Design the output end of a robot's last joint, where users bolt on their tools. Yearly need: 200.

Zero is the outer face of the output bearing's inner ring, which has a 30 mm bore. Behind it, 2.5 inside the ring, lies a steel hub with six M3 threads on a 24 circle. Between them, on a 24.5 circle, are three holes for 3 mm dowels. The screws must clamp the ring between hub and flange. A 1 mm O-ring seals at the ring's bore. The joint's hollow shaft has a plastic liner, 7.7 across, which runs on through the hub's centre and ends 12 outside zero.

A shaft seal for a 35 mm shaft runs from 1 to 5 outside zero. The housing is 76 across and ends at 6.5. The tool face is at 56.5, to ISO 9409-1-50-4-M6: four M6 on a 50 circle, a 31.5 recess and a 6 mm dowel hole.

Peak torque is 28 N m. Tools get changed often.

The seal's lip would wear bare aluminium, and the tool threads see repeated use. I turn the part from 7075-T6 bar and hard anodise it, which gives the lip a hard track 35 across. A coat 0.05 thick adds about 0.05 to a diameter, so pilot, track and the 63 mm body are turned that much smaller, to 29.91, 34.95 and 62.95. It narrows a bore by as much, so the tool's recess is bored to 31.55. Threads and dowel holes are plugged and stay bare.

A pilot of 29.96 enters the bearing by 2 mm and stops 0.5 short of the hub, so the screws clamp the ring and not the hub's face. Its 0.7 mm chamfer forms half of the O-ring's groove.

The 31.5 recess runs 45.5 deep and leaves 13 mm of metal under the screw heads. An 11 mm bore through that metal clears the liner. The six M3 heads sit there inside a 29.5 circle, and a long key reaches them through the tool face. If the clamp gave no friction, three dowels would take 28 / 0.01225 / 3 = 762 N each, or 108 MPa in shear.

A disc 76 across and 9 thick continues the housing's outline after a 1 mm gap. From there the body is 63 across, which leaves solid metal round the M6 threads, 13 deep.

The model, in build123d:

```python
"""Tool flange. The brief's zero lies at z = -43.5, and the tool is toward -z."""

import math
from collections import namedtuple
from itertools import count
from types import SimpleNamespace
from build123d import *

TOOL_DROP = 100
SEAM = 1  # between a housing and the link that it turns
PILOT = 0.04
NIP = 0.5
LEAD = 0.5  # lead-in chamfer
LARGE = SimpleNamespace(
    name="Large", d=110, wall=4, front=-67, rim=61, ring_h=4.5, top=81, cap_edge=3, branch_d=108, branch=67, blend=8,
    cap_m=3, cap_pcd=98, cap_screw=16, cap_lead=0.45, boss_d=11, rear_bore=91,
    # all that follows lies inside
    bolts=8, m=4, case_d=104, case_pcd=97, case_z=-56, case_screw=20, ledge_z=-51, ledge_t=8, ledge_d=104, body_d=89,
    rim_t=6.5, proud=2.5, retainer_d=84, seal=(60, 70, 5), roller=(50, 80, 13), roller_pitch=64.3,
    socket_d=96, socket=14, passage_d=90, band_d=104, band_w=11.5, radial_z=6, radial_screw=10, dowel=4, dowel_r=45,
    flange_rim=6, flange_web=4.5, hub_m=5, hub_pcd=40, hub_screw=25, hub_collar=(58, 3), hub_dowel=5, hub_dowel_pcd=42,
    gear_size=25, spline=(85, 10), spline_bolts=12, spline_pcd=75, spline_screw=25, pitch_d=63.5, cup=21.8, boss=(40, 5), boss_bore=20, boss_pcd=30, boss_screw=16,
    clamp_t=3, tube=(15, 12), v_ring=(23, 5.5), steady=(17, 10), shaft_bore=16, wave_bore=20, press=0.04, wave_hub=2, clear_d=67,
    bearing=(25, 37, 7), bearing_split=29, bearing_lip=33, preload=(31, 36.6, 0.6), flange_d=89,
    motor=(70, 18), end_turn=5, gap_d=51, rotor_bore=40, motor_case_d=85, tie_m=3, tie_pcd=78, tie_screw=50,
    brake=(66, 13), brake_bore=23, brake_flats=21.5, post_m=3, post_pcd=74, post_h=20,
    track_d=52, track_bore=20, out_track_d=34, out_track_bore=14, board_d=84, board_bore=20, lead_hole=7, lead_d=1.8,
    gap_r=46.5, rim_socket=35, hub_socket=17, plug=9, plug_pitch=5, phase_holes=(6, 2.15), rim_pegs=(), hub_pegs=(),
)
SMALL = SimpleNamespace(
    name="Small", d=76, wall=3.5, front=-50, rim=44, ring_h=4.5, top=62, cap_edge=2, branch_d=74, branch=51, blend=6,
    cap_m=2.5, cap_pcd=68, cap_screw=12, cap_lead=0.07, boss_d=8, rear_bore=63,
    # all that follows lies inside
    bolts=6, m=3, case_d=70.5, case_pcd=63.5, case_z=-41.5, case_screw=25, ledge_z=-31, ledge_t=8, ledge_d=77, body_d=57,
    rim_t=5, proud=2, retainer_d=57, seal=(35, 42, 4), roller=(30, 55, 10), roller_pitch=42.1,
    socket_d=64, socket=11, passage_d=59, band_d=71.5, band_w=9.5, radial_z=5.5, radial_screw=8, dowel=3, dowel_r=29,
    flange_rim=6, flange_web=3.5, hub_m=3, hub_pcd=24, hub_screw=20, hub_collar=(37, 2.5), hub_dowel=3, hub_dowel_pcd=24.5,
    gear_size=14, spline=(50, 6), spline_bolts=6, spline_pcd=44, spline_screw=16, pitch_d=35.56, cup=18.5, boss=(23, 3), boss_bore=11, boss_pcd=17, boss_screw=12,
    clamp_t=2, tube=(10, 7.5), v_ring=(16, 4.5), steady=(11, 6), shaft_bore=10.5, wave_bore=13, press=0.03, wave_hub=1.5, clear_d=38,
    bearing=(15, 24, 5), bearing_split=18.1, bearing_lip=21, preload=(19.5, 23.7, 0.3), flange_d=62,
    motor=(50, 8), end_turn=4, gap_d=35, rotor_bore=26, motor_case_d=60, tie_m=2.5, tie_pcd=55.2, tie_screw=35,
    brake=(41, 10), brake_bore=15, brake_flats=14, post_m=2.5, post_pcd=49, post_h=16,
    track_d=34, track_bore=12.7, out_track_d=21, out_track_bore=9, board_d=57, board_bore=12, lead_hole=6, lead_d=1.4,
    gap_r=32.3, rim_socket=23, hub_socket=11, plug=6, plug_pitch=2.5, phase_holes=(4.8, 1.6), rim_pegs=(-1.25, 3.75), hub_pegs=(-1.25, 1.25),
)
BRAKE_FLANGE = 2
READER_H = 2
PRELOAD_H = 1.5
REAR_LIP = 2
GLAND_H = 1.2
CRUSH = 0.7
for j in (LARGE, SMALL):  # the stack, from the output to the cap
    j.roller_z, j.retainer_z = j.case_z - j.proud, j.case_z - NIP - j.rim_t
    j.seal_z = j.roller_z - 1 - j.seal[2]
    j.hub_z = j.roller_z + j.roller[2]
    j.boss_z = j.hub_z + j.hub_collar[1]
    j.spline_z = j.boss_z + j.cup
    j.spline_top = j.spline_z + j.spline[1]
    j.lip = (j.spline[1] - GLAND_H) / 2
    j.wave_top = j.spline_top + j.wave_hub
    j.bearing_z = j.wave_top + 2
    j.motor_z = j.bearing_z + j.bearing[2]
    j.stack_z = j.motor_z + j.end_turn + 1
    j.stack_top = j.stack_z + j.motor[1]
    j.rear_bearing_z = j.stack_top + j.end_turn + 3
    j.preload_z = j.rear_bearing_z + j.bearing[2]
    j.brake_z = j.preload_z + PRELOAD_H + REAR_LIP
    j.track_seat, j.track_z = j.brake_z + j.brake[1] - 1, j.brake_z + j.brake[1] + 1
    j.board_z = j.brake_z + BRAKE_FLANGE + j.post_h
    j.track_top = j.board_z - READER_H - 0.5
    j.out_z = j.front - SEAM
    j.offset = j.branch - j.out_z  # from this joint's branch axis to the next link's
    j.shaft_top = (j.track_z + j.track_top - 0.5) / 2
    j.out_track_z = j.shaft_top + 0.5
    j.cap_z = j.rim + j.ring_h
TOOL_RING_H, TOOL_D, TOOL_PCD, TOOL_RECESS = 9, 63, 50, 31.5  # ISO 9409-1-50-4-M6
CLEARANCE = {2.5: 2.9, 3: 3.4, 4: 4.5, 5: 5.5, 6: 6.6, 8: 9, 12: 13}
PITCH = {2.5: 0.45, 3: 0.5, 4: 0.7, 5: 0.8, 6: 1, 8: 1.25, 12: 1.75}
TAP_DRILL = {2.5: 2.05, 3: 2.5, 4: 3.3, 5: 4.2, 6: 5, 8: 6.75, 12: 10.2}


def sin(degrees):
    return math.sin(math.radians(degrees))


def cos(degrees):
    return math.cos(math.radians(degrees))


def tan(degrees):
    return math.tan(math.radians(degrees))


Holes = namedtuple("Holes", "mouths d depth kind blind bore sink", defaults=("plain", False, None, None))


def bolt_circle(pcd, count, z, way, start=0):
    return [Plane((pcd / 2 * cos(a), pcd / 2 * sin(a), z), z_dir=(0, 0, way)) for a in (start + 360 * k / count for k in range(count))]


def drill_size(holes):
    return {"tapped": TAP_DRILL.get(holes.d), "reamed": round(holes.d - 0.2, 1)}.get(holes.kind, holes.d)


def drill_depth(holes):
    """How far the drill's full diameter goes."""
    return holes.depth + holes.blind * {"tapped": 3 * PITCH.get(holes.d, 0), "reamed": 1}.get(holes.kind, 0)


def drill(*patterns):
    """Cuts hole patterns from the part that is being built."""
    for holes in patterns:
        r, pilot, deep = holes.d / 2, drill_size(holes) / 2, drill_depth(holes)
        mouth = [(holes.sink / 2 + 1, 1), (r, r - holes.sink / 2)] if holes.sink else [(r, 0)]
        if holes.bore:
            mouth = [(holes.bore[0] / 2, 0), (holes.bore[0] / 2, -holes.bore[1]), (r, -holes.bore[1])]
        end = [(pilot, -holes.depth), (pilot, -deep)] * (deep > holes.depth) + [(0, -deep - pilot * tan(20))] if holes.blind else [(0, -holes.depth)]
        tool = turned([(0, mouth[0][1]), *mouth, (r, -holes.depth), *end])
        with Locations(*holes.mouths):
            add(tool, mode=Mode.SUBTRACT)


def chamfered(section):
    """The corners (r, z) of a half section; a third number is the corner's chamfer."""
    corners = []
    for before, (r, z, *chamfer_size), after in zip(section[-1:] + section[:-1], section, section[1:] + section[:1]):
        for other in (before, after) if chamfer_size else ():
            share = chamfer_size[0] / math.dist((r, z), other[:2])
            corners.append((r + (other[0] - r) * share, z + (other[1] - z) * share))
        corners += [] if chamfer_size else [(r, z)]
    return corners


def turned(section, *patterns):
    """A half section revolved about z, with its holes."""
    with BuildPart() as part:
        with BuildSketch(Plane.XZ):
            with BuildLine():
                Polyline(chamfered(section), close=True)
            make_face()
        revolve(axis=Axis.Z)
        drill(*patterns)
    return part.part


def hub_circle(j, z, way=-1):
    return bolt_circle(j.hub_pcd, j.bolts, z, way, 180 / j.bolts)


def hub_dowel_circle(j, z, way=1):
    return bolt_circle(j.hub_dowel_pcd, j.bolts // 2, z, way)


def output_neck(j):
    """From the central bore over the pilot in the output bearing to the seal's running face."""
    pilot = (j.roller[0] - PILOT) / 2
    return [(j.boss_bore / 2, j.roller_z + 2, 0.3), (pilot, j.roller_z + 2, CRUSH), (pilot, j.roller_z), (j.seal[0] / 2, j.roller_z, 0.8), (j.seal[0] / 2, j.out_z)]


def neck_holes(j):
    """The screws to the hub clamp the output bearing; the dowels between them carry what torque that clamp doesn't."""
    top = j.roller_z + 2
    return Holes(hub_circle(j, top, 1), CLEARANCE[j.hub_m], top - j.out_z + j.flange_web), Holes(hub_dowel_circle(j, top), j.hub_dowel, j.hub_dowel + 1, "reamed", True)


def tool_flange_drawing():
    j, floor = SMALL, SMALL.out_z - SMALL.flange_web
    low = j.out_z - TOOL_RING_H
    return ([*output_neck(j), (j.d / 2, j.out_z, LEAD), (j.d / 2, low, LEAD), (TOOL_D / 2, low), (TOOL_D / 2, -TOOL_DROP, LEAD), (TOOL_RECESS / 2, -TOOL_DROP, LEAD),
             (TOOL_RECESS / 2, floor), (j.boss_bore / 2, floor, LEAD)],
            *neck_holes(j),
            Holes(bolt_circle(TOOL_PCD, 4, -TOOL_DROP, -1, 45), 6, 13, "tapped", True),
            Holes(bolt_circle(TOOL_PCD, 1, -TOOL_DROP, -1), 6, 6, "reamed", True))


result = turned(*tool_flange_drawing())
```
